Base for the electronics of a desktop robot. It lies loose on the desk, indoors, and one is needed a year.

- Datum: the centre of the circuit board, seen from above.
- Circuit board: 98 × 66 mm, on four 10 mm standoffs with M3 threads, at 89 × 57 mm.
- Heat sink: 40 mm wide, reaching from 33.5 to 53.5 mm in front of the datum. Two M3 threads in its underside, 7.5 mm deep, are 37 mm in front and 7 mm right and 15 mm left.
- Converters soldered to the board are also screwed to the heat sink, so the two must keep their places.
- M3 × 12 screws are in stock.
- Load: under 200 g, plus plugs pushed in from above by hand.
- The underside must not scratch the desk or rock.

Board and heat sink share two soldered converters, so one stiff plate has to locate both. Plywood does that cheaply. It also insulates, and its plain underside is kind to the desk.

The block is 108 × 100 mm. That leaves at least 2 mm outside the board and 11 mm in front of the heat sink, so that a push on a plug at the edge doesn't tip it.

Six 3.4 mm holes take the screws from below. Each is counterbored 7 mm across and 4 deep, so the heads stay off the desk. In 12 mm plywood that leaves 8 mm under the head, and an M3 × 12 screw then reaches 4 mm into standoff or heat sink. 

All holes and recesses are cut from the underside. A router cuts them and the outline in one set-up, which keeps the hole positions true to each other.

The part in FreeCAD (millimetres):

```python
"""Controller block. The origin is the middle of its underside, with x to the right and y to the back; the circuit board's centre, the brief's datum, is at PCB_AT."""

import FreeCAD as App
import Part
from FreeCAD import Vector

CLEAR = {2: 2.4, 3: 3.4, 4: 4.5}
BLOCK = (108, 100, 12)
BLOCK_BORE = 7
BLOCK_BORE_DEPTH = 4
SINK_BASE = 7
SINK_AT, SINK_SCREWS = (-1, -19), 22  # middle of its back, on the block
PCB_AT = (3, 14.5)
PCB_HOLES = (89, 57)
SIDES = (1, -1)
PCB_SCREWS = [(i * PCB_HOLES[0] / 2, j * PCB_HOLES[1] / 2) for i in SIDES for j in SIDES]
BLOCK_HOLES = [(PCB_AT[0] + x, PCB_AT[1] + y) for x, y in PCB_SCREWS] + [(SINK_AT[0] + k * SINK_SCREWS / 2, SINK_AT[1] - SINK_BASE / 2) for k in SIDES]

block = Part.makeBox(*BLOCK, Vector(-BLOCK[0] / 2, -BLOCK[1] / 2, 0))
for x, y in BLOCK_HOLES:
    block = block.cut(Part.makeCylinder(CLEAR[3] / 2, BLOCK[2] + 2, Vector(x, y, -1)))
    block = block.cut(Part.makeCylinder(BLOCK_BORE / 2, BLOCK_BORE_DEPTH + 1, Vector(x, y, -1)))

result = block
Part.show(result)
```
